- Job: gives the lock of a battery box's door something to catch behind.
- Datum: the inner face of the box's side wall, at its front edge. The wall is 2 mm steel sheet.
- The lock's tongue turns about an axis 63 mm from the wall and reaches to 3 mm from it. Its tip is 18 mm wide.
- When shut, the tongue's front face lies 2.8 mm behind the box's front edge.
- A battery pack slides out past this part, with its side 15 mm from the wall.
- Load: 250 N forward, when someone pulls on the locked door.
- Under a robot, with dust and splashes from the floor.
- 200 a year.

The pack decides how far this part may stand out. I choose 13 mm, which leaves 2 mm for the pack to pass and overlaps the tongue by 10 mm.

It is a flat strip of 2 mm S235, laser-cut, welded to the wall flush with the front edge and powder coated with the box. The thickness matches the wall for welding and leaves the tongue 0.8 mm of play, so the lock turns freely on a painted part.

The strip is 60 mm long, much more than the tongue's width, because it is bent about its weld. With the pull at the inner edge, the moment is 250 × 13 = 3,250 N mm. The pull of the 18 mm tip spreads at about 45° on its way to the weld, so 18 + 2 × 13 = 44 mm of the strip carry it. That is about 111 MPa, under half of the 235 MPa at which S235 yields. A strip only as wide as the tongue's 18 mm would see 271 MPa and yield.

CAD program (build123d, mm):

```python
"""Lock keeper. x runs out from the wall's inner face, y up and z forward; the box's front edge is at z = 2."""

import math
from build123d import *

SHEET = 2
ADD = Mode.ADD
FLATS = {"x": Plane.YZ, "y": Plane.XZ, "z": Plane.XY}


def point(axis, spot, level):
    """A spot is (y, z) across x, (x, z) across y and (x, y) across z."""
    return {"x": (level, *spot), "y": (spot[0], level, spot[1]), "z": (*spot, level)}[axis]


def outline(points):
    """A face through the corners (u, v), or (u, v, radius) where it is rounded."""
    ends = []
    for before, here, after in zip(points[-1:] + points[:-1], points, points[1:] + points[:1]):
        at = Vector(*here[:2])
        if len(here) < 3 or not here[2]:
            ends.append((at, None, at))
            continue
        back, on = (Vector(*before[:2]) - at).normalized(), (Vector(*after[:2]) - at).normalized()
        half = math.radians(back.get_angle(on)) / 2
        leg = here[2] / math.tan(half)
        ends.append((at + back * leg, at + (back + on).normalized() * (here[2] / math.sin(half) - here[2]), at + on * leg))
    edges = []
    for (start, mid, end), following in zip(ends, ends[1:] + ends[:1]):
        if mid is not None:
            edges.append(Edge.make_three_point_arc(start, mid, end))
        if (following[0] - end).length > 1e-6:
            edges.append(Edge.make_line(end, following[0]))
    return Face(Wire(edges))


def oblong(u0, u1, v0, v1, radius=0.0):
    return outline([(u0, v0, radius), (u1, v0, radius), (u1, v1, radius), (u0, v1, radius)])


def prism(face, start, end, axis="z", mode=ADD):
    way = Vector(point(axis, (0, 0), 1))
    extrude((FLATS[axis] * face).moved(Location(way * start)), end - start, dir=way, mode=mode)


with BuildPart() as keeper:
    prism(oblong(0, 13, -30, 30), 0, SHEET)

result = keeper.part
```
